The cable leaves a fibre plug through a flexible boot that spreads its bending and shows, in green, that the end face is angled. Zero is the front face of a collar on the plug, 7.6 mm in diameter and 1.2 long. Behind it come a 5.4 neck to 2.7 and a 6.2 bead to 3.9, with a square front and a sloped back. A metal sleeve follows, 4.7 in diameter to 8.9, then tapering to 3.14 by 10.1 and ending at 13.9. The cable is 2.6. A sliding nut's skirt, 9.5 inside, must pass over the boot's front edge. The boot is pushed on from behind, may reach 30 mm back, and serves in a rack from −20 to +65 °C. Make 500,000 a year.

The boot has to stretch on and then bend for years, so it is moulded in green, flame-retardant TPE.

An inner lip, 5.2 in bore and 1.5 long, fills the neck between collar and bead and squeezes it by 0.2. To get there it stretches over the 6.2 bead, by 19%, and it strips off the core pin by the same stretch. No glue or ring is needed.

Outside, the boot is 9.3 across, inside the nut's skirt. It stays straight for about 5.9 mm, then tapers to 3.7 at the tail with 15 mm blends, so it grows softer toward the cable and has no sharp bending point. Its length is 21.4. Inside, it clears the sleeve and then narrows to 2.7, so the 2.6 cable can slide. The tail wall is 0.5.

The model, in CadQuery:

```python
"""FC boot.

Its front edge is at z = 0, which lies 0.2 behind the front face of the plug's collar; the cable leaves toward +z.
"""

import cadquery as cq

EDGE, LEAD = 0.2, 0.3  # broken edges, and lead-ins of fits
CABLE_D = 2.6
BOOT_BORE = CABLE_D + 0.1
COLLAR_D = 7.6
COLLAR_L = 1.2
NECK_D, NECK_L, BEAD_D, BEAD_L = 5.4, 1.5, 6.2, 1.2
FC_BOOT_D, FC_BOOT_L, FC_BOOT_STRAIGHT, FC_BOOT_TAIL_D, FC_BOOT_TAIL_L, FC_BOOT_BLEND = 9.3, 21.4, 7.7, 3.7, 3, 15
LIP_D, LIP_FROM, LIP_TO = NECK_D - 0.2, COLLAR_L - EDGE, COLLAR_L - EDGE + NECK_L  # the lip behind the collar
FC_BOOT_ROOM = [(COLLAR_D + EDGE, 0), (COLLAR_D + EDGE, LIP_FROM), (LIP_D, LIP_FROM), (LIP_D, LIP_TO), (BEAD_D, LIP_TO), (BEAD_D, LIP_TO + LEAD),
                (NECK_D, LIP_TO + BEAD_L), (5.1, 9), (3.5, 14), (BOOT_BORE, 17), (BOOT_BORE, FC_BOOT_L)]


def full(*contour):
    """Round piece, from the axis out to a contour of (diameter, z) corners."""
    points = [(0, contour[0][1]), *[(d / 2, z) for d, z in contour], (0, contour[-1][1])]
    return cq.Workplane("XZ").polyline(points).close().revolve(360, (0, 0), (0, 1))


tail = FC_BOOT_L - FC_BOOT_TAIL_L
outline = (
    cq.Sketch()
    .polygon([(0, 0), (FC_BOOT_D / 2, 0), (FC_BOOT_D / 2, FC_BOOT_STRAIGHT), (FC_BOOT_TAIL_D / 2 + EDGE, tail),
              (FC_BOOT_TAIL_D / 2, FC_BOOT_L), (0, FC_BOOT_L), (0, 0)])
    .vertices(cq.selectors.BoxSelector((EDGE, FC_BOOT_STRAIGHT - EDGE, -1), (FC_BOOT_D, tail + EDGE, 1)))
    .fillet(FC_BOOT_BLEND)
)
part = cq.Workplane("XZ").placeSketch(outline).revolve(360, (0, 0), (0, 1))

result = part.cut(full(*FC_BOOT_ROOM))
```
